- Closes a small tilting camera housing from behind and keeps the camera seated.
- Origin on the tilt axis, midway between its bearings; X along the axis, Z toward the view, Y down. In mm.
- Front half: 18.5 x 12.2 with 2.8 corners, joint at Z 0. Four pegs, 1.3 across and 2.6 long, stand out of it at X ±6.8, Y ±3.6.
- Fixed pivot pins 3.6 across reach in from both sides to X ±5.4. Each carries a 3 x 1 O-ring at X ±6.8 that must rub on the housing to hold the angle.
- Camera: its back, with the flat cable on it, lies at Z 3.85.
- Cable: 8 wide and 0.15 thick, with a 9.5 wide end, centred at X 0.8; it leaves rearward and needs slack for 70 degrees of tilt.
- A wall stands 10.3 behind the axis, with the cable's loop in between.
- 200,000 a year, joined by hand without adhesive.

What limits the depth is the swing: the lower rear corner sweeps toward the wall and the cable's loop. I make the half 6.3 mm deep and round its rear edges by 2.5 mm.

The pegs need a firm grip without glue. Four posts 3.1 mm across hold six-sided sockets, 1.21 mm across flats for the 1.3 mm pegs. The flats yield a little, so tolerances matter less than in a round hole. The sockets are 2.9 mm deep, so the joint closes before a peg touches bottom.

Ribs joined to the side walls form the other half of the bearings, 3.8 mm across, with 4.6 mm seats that squeeze the O-rings by 0.2 mm.

Two slim posts reach forward past the joint to Z 3.85 and hold the camera on its seat. A slot about 10 x 1.2 mm in the rear wall passes the cable's wide end. The cavity leaves room for a fold of slack. Injection-moulded ABS draws in a plain two-part mould. The walls are 1.2 mm, but the sides, solid with the bearing ribs, are 3 mm thick. They cool last and can sink on their outer faces, so holding pressure and cooling time must be set for them.

The part in CadQuery (millimetres):

```python
"""Camera back."""

import math
import cadquery as cq

CASE_WALL = 1.2  # the housing's rear, top and bottom walls
DRAFT = 0.6  # degrees
BOSS_D = 3.1
GRIP_TIGHT = 0.09
PIN_D = 3.6
RING_X = 6.8
RING_BORE, RING_CORD, RING_SQUEEZE = 3, 1, 0.2
HOUSING_W, HOUSING_H, HOUSING_CORNER = 18.5, 12.2, 2.8  # at the joint, the same as the front half
HOUSING_BACK = 6.3
HOUSING_BROW = 6.1
PEG_Y = 3.6
PEG_D = 1.3
PEG_L = 2.6
MODULE_H = 2.1
FLEX_X = 0.8
FLEX_T = 0.15
FLEX_TAIL_W = 9.5


def slope(height, draft=DRAFT):
    return abs(height) * math.tan(math.radians(draft))


def post(d, root, tip, draft=DRAFT):
    """A round along Z: diameter d at its tip, wider at its root by the draft."""
    height = abs(root - tip)
    cone = cq.Solid.makeCone(
        d / 2, d / 2 + slope(height, draft), height, cq.Vector(0, 0, tip), cq.Vector(0, 0, root - tip)
    )
    return cq.Workplane(obj=cone)


def slab(xs, ys, root, tip, corner=0, draft=DRAFT):
    """A block along Z: it spans xs and ys at its tip, with round corners, and is larger at its root by the draft."""
    sections = []
    for z, more in ((root, slope(root - tip, draft)), (tip, 0)):
        section = cq.Sketch().rect(abs(xs[1] - xs[0]) + 2 * more, abs(ys[1] - ys[0]) + 2 * more)
        if corner:
            section = section.vertices().fillet(corner + more)
        sections.append(section.moved(cq.Location(cq.Vector(sum(xs) / 2, sum(ys) / 2, z))))
    return cq.Workplane("XY").placeSketch(*sections).loft(ruled=True)


def span(width, middle=0):
    return middle - width / 2, middle + width / 2


def hex_bore(shaft_d):
    """Six flats that yield to a shaft, two of them square to X."""
    corner_r = (shaft_d - GRIP_TIGHT) / 2 / math.cos(math.radians(30))
    angles = [math.radians(a) for a in range(30, 390, 60)]
    return cq.Workplane("XY").polyline([(corner_r * math.cos(a), corner_r * math.sin(a)) for a in angles]).close()


def housing_block(inset, depth):
    """The housing's section at the seam, less the inset, narrowing towards the back."""
    less = slope(depth, 1)
    return slab(
        span(HOUSING_W - 2 * inset - 2 * less),
        span(HOUSING_H - 2 * inset - 2 * less),
        0,
        -depth,
        corner=max(HOUSING_CORNER - inset * 0.6, 0.5) - less,
        draft=1,
    )


def housing_pivot():
    """The pins' bearings and the friction rings' seats."""
    pins = cq.Workplane("YZ").circle(PIN_D / 2 + 0.1).extrude(HOUSING_W / 2 + 0.2, both=True)
    rings = cq.Workplane("YZ").circle(RING_BORE / 2 + RING_CORD - RING_SQUEEZE).extrude(RING_X + 1, both=True)
    return pins.union(rings)


def camera_back_outside():
    half = housing_block(0, HOUSING_BACK).faces("<Z").edges().fillet(2.5)
    return half.cut(slab(span(FLEX_TAIL_W + 0.5, FLEX_X), span(1.2), -HOUSING_BACK - 1, -HOUSING_BACK + 2))


def peg_socket():
    """Its flats grip a peg; from the seam, with a lead-in."""
    return hex_bore(PEG_D).extrude(-PEG_L - 0.3).union(post(PEG_D - 0.2, 0, -0.3, draft=40))


def camera_back_room():
    """The room inside, and the same reaching beyond the seam, past the posts"""
    module_back = HOUSING_BROW - MODULE_H - FLEX_T
    room = housing_block(CASE_WALL, HOUSING_BACK - CASE_WALL).faces("<Z").edges().fillet(1.4)
    for hand in (1, -1):  # the bearing ribs are one with the side walls
        room = room.cut(
            slab((hand * (RING_X - CASE_WALL / 2), hand * HOUSING_W / 2), span(HOUSING_H), -HOUSING_BACK, 0)
        )
    boss, socket = post(BOSS_D, -HOUSING_BACK, 0), peg_socket()
    corners = [(x, y, 0) for x in (-RING_X, RING_X) for y in (-PEG_Y, PEG_Y)]
    for corner in corners:
        room = room.cut(boss.translate(corner))
    for corner in corners:
        room = room.union(socket.translate(corner))
    room = room.union(housing_pivot())
    room = room.union(cq.Workplane("XY").box(30, 30, 6, centered=(True, True, False)))
    for hand in (1, -1):
        # presses the module to its seat
        room = room.cut(post(1.5, -HOUSING_BACK, module_back).translate((FLEX_X + hand * 1.6, -2.2, 0)))
    return room


result = (
    camera_back_outside()
    .union(cq.Workplane("XY").box(20, 20, 5, centered=(True, True, False)))  # stock for what reaches beyond the seam
    .cut(camera_back_room())
)
```
